- Pushes a quartz sample cell sideways against two fixed posts, so that it always stands in the same place in a light beam.
- Datum: the cell's vertical axis, at the level of its underside.
- Cell: 12.5 mm square, in a 12.8 mm pocket, dropped in from above by hand. The push should be about 1 N.
- Beam: centred 15 mm up. The part must stay out of it and must not rub the polished face where light passes.
- Seat: a flat upright face 9.5 mm from the axis, in a groove 8 mm wide and 3 mm deep. It has M3 threads 22 and 28.5 mm below the datum.
- Above the datum the part reaches the cell through a window 8 mm wide.
- Samples, water and ethanol may wet it. It must not glint.
- 1,200 a year, as each instrument has one on each of two sides.

A push of about 1 N over a fraction of a millimetre asks for a long, thin leaf. I use hard 301 strip, 0.5 x 6 mm, cut and formed on a multi-slide. It is stainless against spills and blackened against glint.

**Nose.** It stands about 5.4 mm above the cell's underside, so it rubs well below the beam. The tip ends 6 mm below the beam's centre. Free, the nose reaches 0.8 mm into the cell's space. The tip leans back to 7.2 mm from the axis, behind the cell's face, so a cell coming down meets a slope and not an edge.

**Force.** From upper screw to nose is 27.4 mm: 3 x 190,000 x 0.0625 / 27.4³ = 1.7 N/mm. With the cell against its posts the nose gives way 0.63 mm, for about 1.1 N.

**Stress.** A cell pushed the wrong way bends it 0.93 mm. At the upper hole, 2.8 mm of width remains: 1.6 N x 27.4 mm / 0.117 mm3 = 375 MPa. Soft strip would stay bent.

Bends have a 2 mm inside radius, four thicknesses, so the hard strip doesn't crack.

The part in OpenSCAD (millimetres):

```openscad
// Cell spring. Its nose stands 0.8 into the cell, below the beam, and pushes it onto the opposite posts.
// The z axis is the cell's own. Heights count from the table under the instrument: the cell's underside is at CELL_Z = 133.

$fn = 96;
eps = 0.01;

THICK = 2;
WALL = 3;
PLINTH_LOW = 18;
PAN = PLINTH_LOW + WALL;
DECK = PAN + THICK;
POST_H = 45;
BENCH_T = 8;
AXIS = 72;
BENCH_LOW = DECK + POST_H;
BENCH = BENCH_LOW + BENCH_T;
BEAM = BENCH + AXIS;
BEAM_OVER_FLOOR = 15;
CELL_Z = BEAM - BEAM_OVER_FLOOR;
LEAF_SCREWS = [104.5, 111];
LEAF_T = 0.5;
LEAF_SEAT = 9.5;
LEAF_W = 6;

function unit(v) = v / norm(v);
function left(v) = unit([-v.y, v.x]);

// The arc that rounds corner b on the way from a to c.
function bend(a, b, c, r, steps = 16) =
    let (
        u = unit(a - b),
        v = unit(c - b),
        half = acos(u * v) / 2,
        centre = b + unit(u + v) * r / sin(half),
        turn = sign(cross(b - a, c - b)),
        start = -turn * left(b - a),
        from = atan2(start.y, start.x),
        sweep = turn * (180 - 2 * half)
    )
    [for (i = [0:steps])
        let (angle = from + sweep * i / steps)
        centre + r * [cos(angle), sin(angle)]];

// An open line with rounded corners; left and right turns have their own radius.
function rounded(points, r_left, r_right) =
    let (last = len(points) - 1)
    concat(
        [points[0]],
        [for (i = [1:last - 1])
            let (
                a = points[i - 1],
                b = points[i],
                c = points[i + 1],
                r = cross(b - a, c - b) > 0 ? r_left : r_right
            )
            each bend(a, b, c, r)],
        [points[last]]
    );

// Folded sheet: the points follow one face, and the thickness lies to their left.
module strip(points, t, radius) {
    last = len(points) - 1;
    far = [for (i = [0:last])
        let (
            j = max(i, 1),
            k = min(i, last - 1),
            m = left(points[j] - points[j - 1]),
            n = left(points[k + 1] - points[k])
        )
        points[i] + (m + n) * t / (1 + m * n)];
    near_line = rounded(points, radius + t, radius);
    far_line = rounded(far, radius, radius + t);
    polygon(concat(
        near_line,
        [for (i = [len(far_line) - 1:-1:0]) far_line[i]]
    ));
}

x = -LEAF_SEAT;

difference() {
    rotate([90, 0, 0])
        linear_extrude(LEAF_W, center = true)
            strip([
                [x, LEAF_SCREWS[0] - 4.5],
                [x, CELL_Z + 0.5],
                [x + 4.7, CELL_Z + 5],
                [x + 2.3, CELL_Z + 9]
            ], LEAF_T, 4 * LEAF_T);

    for (z = LEAF_SCREWS)
        translate([x + eps, 0, z])
            rotate([0, -90, 0])
                cylinder(d = 3.2, h = LEAF_T + 2 * eps);
}
```
